Datum: underside, robot's axis; +y rear; mm.
- Carries a scrubber robot's tanks, electrics and hood: 300 N.
- Four M6 posts below: (±93, −148), (±180, 95). Four M6 tie posts above: (±139, −104), (±139, 95).
- Tank pads 18 × 70: x ±111, y −80 and 69; 53 N each.
- Tank fittings pass down: Ø54 at (48, 60), (−57, 60); Ø37 at (−30, 115). Ø14 hose: (138.5, −50).
- Hung on M4: actuator brackets, x ±27.25, y −122.9 ±10 and −6.9 ±10, each actuator pulling down with 300 N, at its peak 400 N; pump (±30, −197), itself tapped; blower, three on radius 48 about (−147, −80).
- M4 feet above: (170, −78/58), (−170, −27/19), (−168, 33/79), (±45, 170), (±23, 194), (±74, −175).
- Hood's M4 rubber nuts, 33 up: (±219, −25), leaning in 7.6°; (0, 219.5), leaning 10°.
- Six cable bundles, up to Ø28, near the edge.
- Room: near-ellipse, x ±224, y −238 to 226.
- 150 yearly.

Nearly everything here is a hole at a given place, so one laser-cut steel sheet does the work of many brackets. It is 4 mm thick, which also gives the M4 screws, all but the pump's and the hood's, a thread in the plate itself.

A tank pad lies 69 mm inside the rear posts: 53 N × 69 mm = 3.7 N·m. If only 50 mm of width beside the pipe holes carried this, its modulus would be 50 × 4² / 6 = 133 mm³, and the stress 27 MPa.

An actuator bends the plate harder. The one at y −6.9 pulls in the middle, 180 mm from the rear posts: at its peak 400 N / 2 × 180 mm = 36 N·m, or 39.7 N·m with the pad's share. If only 100 mm of width carried this, its modulus would be 100 × 4² / 6 = 267 mm³, and the stress 149 MPa, just under two thirds of mild steel's yield of 235 MPa.

The plan is 410 × 435 mm with 175 mm corners, because the hood around it is almost elliptical. Three tabs, 30 mm wide, are bent up to the hood's own lean, so its screws pull square; each has an 8 mm hole for a rubber nut. The tank fittings pass through holes of 58 and 42 mm, which leave room round them. Six 32 mm holes take cable grommets. Powder coating follows tapping, with all 23 M4 threads plugged, as the coat would clog them.

CAD program (FreeCAD, mm):

```python
"""Shelf."""

import math
import FreeCAD as App
import Part
from FreeCAD import Vector

WALL = 3
HOOD_ROWS = ((285, 0, 234, -249, 238, -25, 2.15, 2.1), (713, 6, 177, -189, 158, -25, 2.75, 2.5), (740, 0, 141, -126, 130, -15, 2.7, 2.5))
HOOD_ROUND = 10
RING_POINTS = 36
REAR = 0
LEFT = 9
RIGHT = 27
HOOD_SCREW_Z = 364
WELL_D = 8
WELL_GAP = 1.4
SHELF_Z, SHELF_T, SHELF_W, SHELF_Y, SHELF_R, TAB_W = 330, 4, 410, (-225, 210), 175, 30
POSTS = ((93, -148), (-93, -148), (180, 95), (-180, 95))
CLEAR = {3: 3.4, 4: 4.5, 5: 5.5, 6: 6.6, 10: 11}  # clearance holes of metric screws
CLEVIS_IN = 22.5
LIFT = 30
LINK_GAP = 40
HANGER_SCREW = (16, 10)
TOWER_PIN_Z = 122
CARRIER_PIN_Z = TOWER_PIN_Z + LIFT / 2
ACTUATOR_L = 140
HANGER_DROP = 30
ACTUATOR_Z = SHELF_Z - HANGER_DROP
ACTUATOR_DROP = ACTUATOR_Z - CARRIER_PIN_Z - LINK_GAP
ACTUATOR_RUN = math.sqrt(ACTUATOR_L**2 - ACTUATOR_DROP**2)
DECK_Y = -56
SWING_Y = 60
NECK_Y = (-57, 60)
TIES = ((139, -104), (-139, -104), (139, 95), (-139, 95))
OVERFLOW_WAY = (138.5, -50)
OVERFLOW_HOLE = 18
PIPE_AT = (48, NECK_Y[1])
AIR_AT = (-57, NECK_Y[1])
CONNECTOR_FLANGE = (54, 7)
BLOWER_AT = (-147, -80)
BLOWER_BOLTS = 48
DRAIN_AT = (-30, 115)
DRAIN_FLANGE = 36
PANEL_Y = -160
PANEL_SCREW = (74, 15)
PUMP_AT = (0, -197)
PUMP_SCREW = 30
DRIVER_AT, DRIVER_SCREW = (170, -10), 68
CONTACTOR_AT, BUS_AT, CONVERTER_AT, UNIT_SCREW, BUS_SCREW = (-170, -4), (0, 170), (-168, 56), 23, 45
DIODE_AT = (0, 194)
GROMMETS, GROMMET_HOLE = ((118, -165), (-118, -165), (105, 160), (-105, 160), (163, -112), (140, 128)), 32
SIDES = (1, -1)
UP = Vector(0, 0, 1)


def sin(a):
    return math.sin(math.radians(a))


def cos(a):
    return math.cos(math.radians(a))


def tan(a):
    return math.tan(math.radians(a))


def bore(d, z0, z1, *places):
    """Holes along z."""
    return [Part.makeCylinder(d / 2, z1 - z0, Vector(x, y, z0)) for x, y in places]


def folded(start, corner, end, t, r):
    """The section of a bent sheet: points run along its middle, and the corner gets the inside radius r."""
    first, second = (corner - start).normalize(), (end - corner).normalize()
    axis = first.cross(second).normalize()
    n1, n2 = first.cross(axis), second.cross(axis)
    middle = (n1 + n2).normalize()
    centre = corner - (n1 + n2) * ((r + t / 2) / (1 + n1.dot(n2)))
    outer = [centre + n * (r + t) for n in (n1, middle, n2)]
    inner = [centre + n * r for n in (n2, middle, n1)]
    a, b = start + n1 * (t / 2), start - n1 * (t / 2)
    c, d = end + n2 * (t / 2), end - n2 * (t / 2)
    edges = [
        Part.LineSegment(a, outer[0]),
        Part.Arc(*outer),
        Part.LineSegment(outer[2], c),
        Part.LineSegment(c, d),
        Part.LineSegment(d, inner[0]),
        Part.Arc(*inner),
        Part.LineSegment(inner[2], b),
        Part.LineSegment(b, a),
    ]
    return Part.Face(Part.Wire([e.toShape() for e in edges]))


def both(points):
    return [(s * x, y) for x, y in points for s in SIDES]


def four(x, y, at=(0, 0)):
    return [(at[0] + s * x, at[1] + t * y) for s in SIDES for t in SIDES]


def circle_of(r, count, start=0, at=(0, 0)):
    return [(at[0] + r * cos(start + k * 360 / count), at[1] + r * sin(start + k * 360 / count)) for k in range(count)]


def ring(z, slope, half, front, rear, widest, full_front, full_rear):
    points = []
    for k in range(RING_POINTS):
        s, c = sin(360 * k / RING_POINTS), cos(360 * k / RING_POINTS)
        n, reach = (full_rear, rear - widest) if c > 0 else (full_front, widest - front)
        r = (abs(s) ** n + abs(c) ** n) ** (-1 / n)
        y = widest + reach * r * c
        points.append(Vector(half * r * s, y, z + y * tan(slope)))
    return points


def hood_rings():
    """Rings round the hood: the foot, then four through the rounded crease and four through the rounded top edge."""
    rings = [ring(*row) for row in HOOD_ROWS]
    columns = []
    for i in range(RING_POINTS):
        column = [rings[0][i]]
        for k in (1, 2):
            points = rings[k]
            p, along = points[i], points[i - 1] - points[(i + 1) % RING_POINTS]
            above = along.cross(rings[k + 1][i] - p).normalize() if k < 2 else UP
            below = along.cross(p - rings[k - 1][i]).normalize()
            centre = p - (below + above) * (HOOD_ROUND / (1 + below.dot(above)))
            column += [centre + (below * (3 - n) + above * n).normalize() * HOOD_ROUND for n in range(4)]
        columns.append(column)
    return list(zip(*columns))


def on_hood(line, z):
    """The point of the hood's wall at the height z on its rear, left or right line, and the way out of the wall there."""
    foot, crease = hood_rings()[:2]
    low, high = foot[line], crease[line]
    across = Vector(-cos(360 * line / RING_POINTS), sin(360 * line / RING_POINTS), 0)
    return low + (high - low) * ((z - low.z) / (high.z - low.z)), across.cross(high - low).normalize()


CARRIERS = (DECK_Y, SWING_Y)
HANGER_SCREWS = [at for y in CARRIERS for at in four(CLEVIS_IN / 2 + HANGER_SCREW[0], HANGER_SCREW[1], (0, y - ACTUATOR_RUN))]
UNIT_SCREWS = [(x, y + s * reach) for (x, y), reach in ((DRIVER_AT, DRIVER_SCREW), (CONTACTOR_AT, UNIT_SCREW), (CONVERTER_AT, UNIT_SCREW)) for s in SIDES] + both([(BUS_SCREW, BUS_AT[1]), (UNIT_SCREW, DIODE_AT[1])])
PANEL_SCREWS = both([(PANEL_SCREW[0], PANEL_Y - PANEL_SCREW[1])])
BLOWER_SCREWS = circle_of(BLOWER_BOLTS, 3, 0, BLOWER_AT)


def tab_plane(line):
    """The outer face of one of the shelf's tabs, at its screw: a point and the way out."""
    point, normal = on_hood(line, HOOD_SCREW_Z)
    return point - normal * (WALL + WELL_GAP), normal


t = SHELF_T
plate = Part.makeBox(SHELF_W, SHELF_Y[1] - SHELF_Y[0], t, Vector(-SHELF_W / 2, SHELF_Y[0], 0))
plate = plate.makeFillet(SHELF_R, [e for e in plate.Edges if abs(e.Length - t) < 1e-6])

tabs, holes = [], []
for line in (LEFT, RIGHT, REAR):
    face, normal = tab_plane(line)
    screw = face - normal * (t / 2) - Vector(0, 0, SHELF_Z)
    out = Vector(normal.x, normal.y, 0).normalize()
    lean = normal.z / normal.dot(out)
    root = (screw.z - t / 2) * lean
    base = Vector(screw.x, screw.y, 0)
    side = out.cross(UP)
    section = folded(
        base - out * TAB_W + UP * (t / 2),
        base + out * root + UP * (t / 2),
        base - out * (11 * lean) + UP * (screw.z + 11),
        t,
        t,
    )
    tabs.append(section.translated(side * (-TAB_W / 2)).extrude(side * TAB_W))
    holes.append(Part.makeCylinder(WELL_D / 2, 2 * t, screw - normal * t, normal))

holes += bore(CLEAR[6], 0, t, *POSTS, *TIES)
holes += bore(CLEAR[4], 0, t, *both([(PUMP_SCREW, PUMP_AT[1])]))
holes += bore(4, 0, t, *HANGER_SCREWS, *UNIT_SCREWS, *PANEL_SCREWS, *BLOWER_SCREWS)  # M4
holes += bore(CONNECTOR_FLANGE[0] + 4, 0, t, PIPE_AT, AIR_AT)
holes += bore(DRAIN_FLANGE + 6, 0, t, DRAIN_AT)
holes += bore(OVERFLOW_HOLE, 0, t, OVERFLOW_WAY)
holes += bore(GROMMET_HOLE, 0, t, *GROMMETS)

shelf = plate.multiFuse(tabs).removeSplitter()
result = shelf.cut(holes)
Part.show(result)
```
